Food dust must stay out of a coil housing that is closed by a bolted iron plate. The plate measures 100 × 96 mm with 3 mm corners, and a round register 86 mm across stands out from its middle into the housing. Taking the register's axis as datum, four M6 bolts sit on 84 × 72 mm. Round each bolt a steel ring, 10 mm across and 2.5 mm high, holds plate and housing face apart; the seal fills that gap. The joint vibrates at 60 Hz, is opened only to change the coil, and may see traces of vegetable oil. Yearly need: 600.

The rings fix the gap at 2.5 mm, so the seal's free thickness sets its squeeze. I take 3 mm sheet, squeezed by 17%. That makes up for small unevenness in both faces, while the bolts pull on steel and stay tight. Nitrile rubber stands the vegetable oil.

The middle hole is 86 mm, so the register centres the gasket, and four 10 mm holes fit round the rings. The outline is 101 × 97 mm, half a millimetre past the plate all round, so a slightly shifted gasket still covers the joint. Above and below the register the band is 5.5 mm wide, and 3.5 mm remain between the ring holes and the outer edge. A steel-rule die cuts outline and holes in one stroke, and costs little enough for 600 a year.

The model, in OpenSCAD:

```openscad
// Gasket.

$fn = 192;

REGISTER_D = 86;
RUBBER_T = 3;
PLATE_W = 100;
PLATE_H = 96;
PLATE_R = 3;
GASKET_W = PLATE_W + 1;
GASKET_H = PLATE_H + 1;
GASKET_SPACER_D = 10;  // a steel ring round each bolt takes its pull and sets the gasket's squeeze
PLATE_BOLTS = [84, 72];

module rounded_rectangle(w, h, r) {
    offset(r = r)
        square([w - 2 * r, h - 2 * r], center = true);
}

module gasket() {
    linear_extrude(height = RUBBER_T)
        difference() {
            rounded_rectangle(GASKET_W, GASKET_H, PLATE_R);
            circle(d = REGISTER_D);
            for (x = [-1, 1], y = [-1, 1])
                translate([x * PLATE_BOLTS[0] / 2, y * PLATE_BOLTS[1] / 2])
                    circle(d = GASKET_SPACER_D);
        }
}

gasket();
```
